Tooling bolts to this plate on the front of an air slide. Datum: the stroke axis at the plate's back, y across, z up.

Two 19.05 mm shafts arrive at y ±57.15. Grip them without marking them; each can load its grip with 2.6 kN lengthwise. On the axis a rod brings a round head, 17.5 mm across and 9.7 mm long, on a 9.5 mm neck. The head starts 7.8 mm ahead of the back, must enter from below and float 0.3 mm sideways, and pulls with up to 2.7 kN.

The tool face needs 5/16-18 threads at y ±38.1, z ±19.05 and at half those offsets, plus 5/16 in dowels at y ±38.1, z 0. The +y end takes a sensor target at z -3.7: one 8-32 screw between 2 mm pins 15.9 mm apart.

Stay within y ±82.5 and z -28.4 to +36. Payload 29 kg; 600 plates a year.

Everything here is a hole or slot in a block, so I mill it from 6061 bar and anodise it.

Each shaft passes through a 19.06 mm bore. A 0.8 mm slit runs from the plate's end to 3 mm past the bore, so the jaws can close. Two 5/16-18 screws per shaft, at 14 N m, pull with about 8.8 kN each; at a friction of 0.12 that holds 2 x 0.12 x 17.6 = 4.2 kN against 2.6. Their 12.7 mm counterbores, 15.9 mm apart, need 28.6 mm, which sets the thickness at 30.5 mm.

The rod's head sits in a T-slot open at the underside: a 12.7 mm neck behind an 18.3 x 9.9 mm room. That gives 0.4 mm of float each side and 0.2 mm along the stroke. The lip that takes the pull is 7.7 mm thick.

Tool threads are drilled right through. At 164.3 x 55.9 mm the plate stays inside its limits.

CAD program (FreeCAD, mm):

```python
"""Tooling plate. Clamps on both shafts and takes the rod's head in a T-slot; the origin is the middle of its back."""

import math
import FreeCAD as App
import Part
from FreeCAD import Vector

UNC_8_D, UNC_8_DRILL = 4.17, 3.45
UNC_5_16_D, UNC_5_16_DRILL = 7.94, 6.6
DRILL_POINT = 140
EDGE_BREAK = 0.3
LEAD_IN = 0.5
SHAFT_SPACING = 114.3
BODY_W = 165.1
BODY_H = 55.9
PATTERN = 76.2
HOLE_PITCH = 19.05
DOWEL_D = 7.95
SENSOR_DEPTH, SENSOR_DRILLED, SENSOR_MOUTH = 7, 9.5, 4.6
SHAFT_D = 19.05
PLATE_INSET = 0.4  # keeps each end inside the limit of y ±82.5
PLATE_T, PLATE_W, PLATE_H = 30.5, BODY_W - 2 * PLATE_INSET, BODY_H
PLATE_BORE = SHAFT_D + 0.01
SLIT_W = 0.8
SLIT_END_Y = (SHAFT_SPACING - SHAFT_D) / 2 - 3  # past the bore, so that the jaws close on the shaft
CLAMP_PITCH, CLAMP_SPAN = 15.9, 147.2
CLAMP_CBORE, CLAMP_CBORE_DEPTH, CLAMP_CLEAR = 12.7, 8.2, 8.4
CLAMP_TAPPED = 49.5  # from the top face
TEE_NECK_W, TEE_LIP, TEE_W, TEE_L = 12.7, 7.7, 18.3, 9.9
TOOL_DEPTH, TOOL_MOUTH = 16, 9
TARGET_Z, TARGET_PIN_D = -3.7, 2
TARGET_PIN_DEPTH = 3.2
SIDES = (-1, 1)
SHAFT_Y = [side * SHAFT_SPACING / 2 for side in SIDES]
ROWS = [side * PATTERN / 2 for side in SIDES]
TOOL_HOLES = [(PLATE_T, y / step, side * HOLE_PITCH / step) for step in (1, 2) for y in ROWS for side in SIDES]
TOOL_DOWELS = [(PLATE_T, y, 0) for y in ROWS]
PLATE_BORES = [(PLATE_T, y, 0) for y in SHAFT_Y]
CLAMP_X = [(PLATE_T + side * CLAMP_PITCH) / 2 for side in SIDES]
CLAMP_HOLES = [(x, side * CLAMP_SPAN / 2, PLATE_H / 2) for side in SIDES for x in CLAMP_X]
TARGET_HOLES = [(PLATE_T / 2, PLATE_W / 2, TARGET_Z)]
TARGET_PINS = [(x, PLATE_W / 2, TARGET_Z) for x in CLAMP_X]
FRONT = App.Rotation(Vector(1, 1, 1), 120)  # turns z to +x, and x to +y
FAR = App.Rotation(Vector(1, 1, 1), 240)  # turns z to +y, and x to +z


def point_length(d):
    """Length of the cone that a drill leaves."""
    return d / 2 / math.tan(math.radians(DRILL_POINT / 2))


def at_mouths(form, points, outward):
    """Copies of a hole's form at places on a face, with z pointing out of the metal."""
    return [form.transformed(App.Placement(Vector(*point), outward).toMatrix()) for point in points]


def hole_form(corners):
    """The room of a stepped hole, from its (diameter, z) corners, from its mouth at z = 0 downward."""
    floor = [(0, corners[-1][1])] if corners[-1][0] else []
    points = [Vector(d / 2, 0, z) for d, z in [(0, 0), *corners, *floor, (0, 0)]]
    section = Part.Face(Part.makePolygon(points))
    return section.revolve(Vector(0, 0, 0), Vector(0, 0, 1), 360)


def drilled_hole(d, depth):
    return hole_form([(d, 0), (d, -depth), (0, -depth - point_length(d))])


def blind_hole(d, depth, drill, drilled, mouth):
    """A countersunk hole, tapped or reamed to d over part of its drilled depth."""
    return hole_form([(mouth, 0), (d, (d - mouth) / 2), (d, -depth), (drill, -depth), (drill, -drilled), (0, -drilled - point_length(drill))])


def through_hole(d, length, edge):
    return hole_form([(d + 2 * edge, 0), (d, -edge), (d, edge - length), (d + 2 * edge, -length)])


clamp_hole = hole_form([
    (CLAMP_CBORE, 0),
    (CLAMP_CBORE, -CLAMP_CBORE_DEPTH),
    (CLAMP_CLEAR, -CLAMP_CBORE_DEPTH),
    (CLAMP_CLEAR, -PLATE_H / 2),
    (UNC_5_16_D, -PLATE_H / 2),
    (UNC_5_16_D, -CLAMP_TAPPED),
    (UNC_5_16_DRILL, -CLAMP_TAPPED),
    (UNC_5_16_DRILL, EDGE_BREAK - PLATE_H),
    (UNC_5_16_DRILL + 2 * EDGE_BREAK, -PLATE_H),
])
tool_hole = hole_form([
    (TOOL_MOUTH, 0),
    (UNC_5_16_D, (UNC_5_16_D - TOOL_MOUTH) / 2),
    (UNC_5_16_D, -TOOL_DEPTH),
    (UNC_5_16_DRILL, -TOOL_DEPTH),
    (UNC_5_16_DRILL, LEAD_IN - PLATE_T),
    (UNC_5_16_DRILL + 2 * LEAD_IN, -PLATE_T),
])

plate = Part.makeBox(PLATE_T, PLATE_W, PLATE_H, Vector(0, -PLATE_W / 2, -PLATE_H / 2))
plate = plate.makeChamfer(EDGE_BREAK, [e for e in plate.Edges if e.BoundBox.XLength < 0.01])

# Shaft clamps
for hole in at_mouths(through_hole(PLATE_BORE, PLATE_T, LEAD_IN), PLATE_BORES, FRONT):
    plate = plate.cut(hole)
for point in CLAMP_HOLES:
    plate = plate.cut(clamp_hole.translated(Vector(*point)))
slit_l = PLATE_W - 2 * SLIT_END_Y
for side in SIDES:
    corner = Vector(0, side * PLATE_W / 2 - slit_l / 2, -SLIT_W / 2)
    plate = plate.cut(Part.makeBox(PLATE_T, slit_l, SLIT_W, corner))

# T-slot, open at the underside; its round end centres the plate on the rod's head until the shafts hold it
for start, width, length in ((0, TEE_NECK_W, TEE_LIP), (TEE_LIP, TEE_W, TEE_L)):
    r = width / 2
    left, right = Vector(start, -r, 0), Vector(start, r, 0)
    low_left, low_right = Vector(start, -r, -PLATE_H), Vector(start, r, -PLATE_H)
    profile = Part.Wire([
        Part.Arc(left, Vector(start, 0, r), right).toShape(),
        Part.LineSegment(right, low_right).toShape(),
        Part.LineSegment(low_right, low_left).toShape(),
        Part.LineSegment(low_left, left).toShape(),
    ])
    plate = plate.cut(Part.Face(profile).extrude(Vector(length, 0, 0)))

# Tool pattern
for hole in at_mouths(tool_hole, TOOL_HOLES, FRONT):
    plate = plate.cut(hole)
for hole in at_mouths(through_hole(DOWEL_D, PLATE_T, EDGE_BREAK), TOOL_DOWELS, FRONT):
    plate = plate.cut(hole)

# Holes for a sensor target
sensor_hole = blind_hole(UNC_8_D, SENSOR_DEPTH, UNC_8_DRILL, SENSOR_DRILLED, SENSOR_MOUTH)
for hole in at_mouths(sensor_hole, TARGET_HOLES, FAR):
    plate = plate.cut(hole)
for hole in at_mouths(drilled_hole(TARGET_PIN_D, TARGET_PIN_DEPTH), TARGET_PINS, FAR):
    plate = plate.cut(hole)

result = plate.removeSplitter()
Part.show(result)
```
